- Turns a knob's rotation into spring force, to set a gas regulator from 0 to about 8 bar in six turns. The setting must stay put.
- Zero is the ceiling of the bonnet's 15 mm spring room; up is positive.
- Bonnet: stainless steel, M8 × 1 female thread from 0 to its top at 10.5 mm. The screw is fitted from below and must not wind out at the top.
- Spring button: a flat brass face at −4 mm with the knob backed off, −10 mm when wound in. It pushes up with 6 to 143 N and must not be turned.
- Knob: 6 mm bore, 12.6 mm deep. Its inner shoulder is at 16.5 mm when backed off and lands on the bonnet after six turns. An M4 set screw points inward 7 mm above that shoulder, and the knob must not pull off.
- Air side only, −10 to 60 °C, 1,000 a year.

Six turns over 6 mm call for a 1 mm pitch. On M8 the thread climbs at about 2.5°, well under the friction angle, so the spring cannot unwind the setting. At least 8.5 mm of thread stays engaged.

A 12 mm collar below the thread meets the bonnet's ceiling when the screw is backed off, so it cannot leave at the top. The thread's upper end forms a step that carries the knob at 16.5 mm. The knob then lands on the bonnet after exactly 6 mm.

The end is a 4 mm nose, chamfered to 3.4 mm. It rubs close to the axis and so hardly drags the button round.

The 5.95 mm shank has a flat 4.2 mm long, closed at both ends. The set screw drives on the flat, and the end walls keep the knob from pulling off.

The screw is turned from 303, with the flat milled. Stainless on stainless tends to seize, so it is silver-plated.

The model, in build123d:

```python
"""Adjusting screw.

The model's z = 0 is the nose's tip, at -4 mm in the brief with the knob backed off.
HOUSING_Z, SCREW_Z, KNOB_SEAT_Z and KNOB_SCREW_Z count from the regulator's foot.
"""

from collections import namedtuple
from build123d import *

Thread = namedtuple("Thread", "male d pitch start end")  # on the piece's own z axis
ON_FLOOR = (Align.CENTER, Align.CENTER, Align.MIN)
EDGE = 0.3
FIT = 0.05
HOUSING_Z = 29
HOUSING_H = 50
HOUSING_TAP = Thread(False, 8, 1, 39.5, HOUSING_H)
TURNS, NOSE_D, NOSE_H, COLLAR_D, COLLAR_TOP, SHANK_D, SHANK_FLAT, SHANK_L, FLAT_L = 6, 4, 1.5, 12, 4, 6, 2.3, 12, 4.2
SCREW_Z = HOUSING_Z + HOUSING_TAP.start - COLLAR_TOP
KNOB_SEAT_Z = HOUSING_Z + HOUSING_H + TURNS * HOUSING_TAP.pitch
SCREW_THREAD = Thread(True, 8, 1, COLLAR_TOP + 2, KNOB_SEAT_Z - SCREW_Z)
KNOB_SCREW_Z = KNOB_SEAT_Z + 7


def steps(*rows, start=0, mode=Mode.ADD):
    """Diameters along z, each given with the height at which it ends."""
    for d, end in rows:
        with Locations((0, 0, start)):
            Cylinder(d / 2, end - start, align=ON_FLOOR, mode=mode)
        start = end


def circles(piece, *places):
    """The round edges at these diameters and heights."""
    return [e for e in piece.edges().filter_by(GeomType.CIRCLE) for d, z in places
            if abs(e.radius - d / 2) < 1e-4 and (e.arc_center - Vector(0, 0, z)).length < 1e-4]


def slab(x, y, z, mode=Mode.ADD):
    """A box between two values on each axis."""
    with Locations((min(x), min(y), min(z))):
        Box(*(max(v) - min(v) for v in (x, y, z)), align=Align.MIN, mode=mode)


def both(size):
    return -size / 2, size / 2


def relief(thread):
    return thread.d - 1.6 * thread.pitch  # DIN 76


top = SCREW_THREAD.end + SHANK_L
with BuildPart() as p:
    steps((NOSE_D, NOSE_H), (COLLAR_D, COLLAR_TOP), (relief(SCREW_THREAD), SCREW_THREAD.start), (SCREW_THREAD.d, SCREW_THREAD.end), (SHANK_D - FIT, top))
    chamfer(circles(p, (NOSE_D, 0), (SCREW_THREAD.d, SCREW_THREAD.end), (SHANK_D - FIT, top)), EDGE)
    slab(both(SHANK_D), (SHANK_FLAT, SHANK_D), [KNOB_SCREW_Z - SCREW_Z + z for z in both(FLAT_L)], Mode.SUBTRACT)  # its walls keep the knob on

result = p.part
```
